- Drives the belt that turns a robot's screw nut. Datum: the motor's front face.
- Shaft: Ø14, 30 mm long, with a shoulder Ø17 at 4 mm, a 5 mm key from 5.5 to 15.5 mm, and an M5 thread in its end. A screw there draws a steel cap, Ø20, against the pulley's outer end.
- Belt: HTD 5M, 9 mm wide, its middle 10.5 mm from the datum. It runs to a pulley of 36 teeth, which has a flange on the side away from the motor.
- The screw nut must reach 3,360 rpm. The motor's limit is 6,500 rpm.
- Motor torque: 0.64 N m rated, 1.92 peak, in both directions, with frequent reversals.
- At assembly the motor comes down into the loop of the waiting belt, shaft end first.
- The pulley turns within a 50 mm hole in the motor's plate.
- 600 a year, dry room.

With 20 teeth the motor runs at 3,360 × 36 / 20 = 6,050 rpm. Eighteen would need 6,720 and pass its limit.

The pulley is turned from 6061-T6, which keeps the inertia low for the reversals. The teeth are milled to the HTD 5M groove, and the whole is hard anodised against belt wear.

The toothed face is 11 mm wide for the 9 mm belt. There is one flange, 1.5 mm thick, at the motor's end. The other end is open and bevelled, so that it slips into the belt's loop; the large pulley's flange guards the belt on that side.

The cap holds the flange end against the shaft's shoulder, which puts the belt's middle at 10.5 mm. The hub is 12.5 mm long and covers the whole key. At peak torque the key presses with 1,920 / 7 / (2.0 × 10) = 14 MPa, little for aluminium. The keyway lies under a tooth, but it is wide enough to reach under the grooves on both sides, where 3.7 mm of metal remain. Under a groove there would be 3.6 mm at its corners, so its place matters little.

CAD program (FreeCAD, mm):

```python
"""J3 motor pulley. z = 0 is its open end, 16.5 mm from the motor's front face, and z points toward the motor."""

import FreeCAD as App
import Part
from FreeCAD import Vector
import math

UP = Vector(0, 0, 1)
LEAD_IN = 0.5
MOTOR_SHAFT = 14
MOTOR_KEY = 5
BELT_PITCH = 5
BELT_PLD = 0.57
GROOVE_DEEP, GROOVE_R, GROOVE_FLANK, TIP_R = 2.16, 1.56, 6, 0.48  # the HTD 5M pulley's groove
PULLEY_FACE = 11
PULLEY_FLANGE = 1.5
KEYWAY_TO = 9.3
J3_TEETH = (20, 36)
PULLEY_H = PULLEY_FACE + PULLEY_FLANGE


def polar(r, degrees, x=0):
    return Vector(x + r * math.cos(math.radians(degrees)), r * math.sin(math.radians(degrees)), 0)


def turned(*points):
    """Revolves a section, given as (radius, z), about an upright axis."""
    section = [Vector(r, 0, z) for r, z in points]
    return Part.Face(Part.makePolygon(section + section[:1])).revolve(Vector(0, 0, 0), UP, 360)


def pulley_r(teeth):
    """Radius over the teeth of an HTD 5M pulley."""
    return round(teeth * BELT_PITCH / (2 * math.pi) - BELT_PLD, 2)


def groove_edges(teeth):
    """One pitch of the rim: the groove on +x with its rounded tips, and the land after it."""
    r = pulley_r(teeth)
    x = r - GROOVE_DEEP + GROOVE_R
    normal = 90 + GROOVE_FLANK

    # The tip's arc touches both the flank and the rim
    reach = polar(x, normal).x + GROOVE_R + TIP_R
    tip = normal - math.degrees(math.acos(reach / (r - TIP_R)))
    center = polar(r - TIP_R, tip)

    root = polar(GROOVE_R, normal, x)
    flank_end = center - polar(TIP_R, normal)
    tip_mid = center + polar(TIP_R, (tip + normal - 180) / 2)
    rim_end = polar(r, tip)

    def below(p):
        return Vector(p.x, -p.y, 0)

    curves = [
        Part.Arc(below(rim_end), below(tip_mid), below(flank_end)),
        Part.LineSegment(below(flank_end), below(root)),
        Part.Arc(below(root), Vector(x - GROOVE_R, 0, 0), root),
        Part.LineSegment(root, flank_end),
        Part.Arc(flank_end, tip_mid, rim_end),
        Part.Arc(rim_end, polar(r, 180 / teeth), polar(r, 360 / teeth - tip)),
    ]
    return [c.toShape() for c in curves]


def pulley(teeth, bore, first=0):
    """Teeth from z = 0 and one flange beyond them, so that the belt slides on. first: the first groove, in pitches from +x."""
    r = pulley_r(teeth)
    groove = groove_edges(teeth)
    rim = Part.Wire([
        e.rotated(Vector(0, 0, 0), UP, 360 * (i + first) / teeth)
        for i in range(teeth)
        for e in groove
    ])
    wheel = Part.Face(rim).extrude(UP * PULLEY_FACE)
    wheel = wheel.common(turned((0, 0), (r - LEAD_IN, 0), (r + 1, LEAD_IN + 1), (r + 1, PULLEY_FACE), (0, PULLEY_FACE)))
    wheel = wheel.fuse(Part.makeCylinder(r + 2, PULLEY_FLANGE, Vector(0, 0, PULLEY_FACE))).removeSplitter()
    return wheel.cut(Part.makeCylinder(bore / 2, PULLEY_H))


teeth = J3_TEETH[0]

wheel = pulley(teeth, MOTOR_SHAFT, 0.5)
# The bore's lead-in chamfer
wheel = wheel.cut(Part.makeCone(MOTOR_SHAFT / 2, MOTOR_SHAFT / 2 + LEAD_IN, LEAD_IN, Vector(0, 0, PULLEY_H - LEAD_IN)))
wheel = wheel.cut(Part.makeBox(KEYWAY_TO, MOTOR_KEY, PULLEY_H, Vector(0, -MOTOR_KEY / 2, 0)))  # DIN 6885

result = wheel.removeSplitter()
Part.show(result)
```
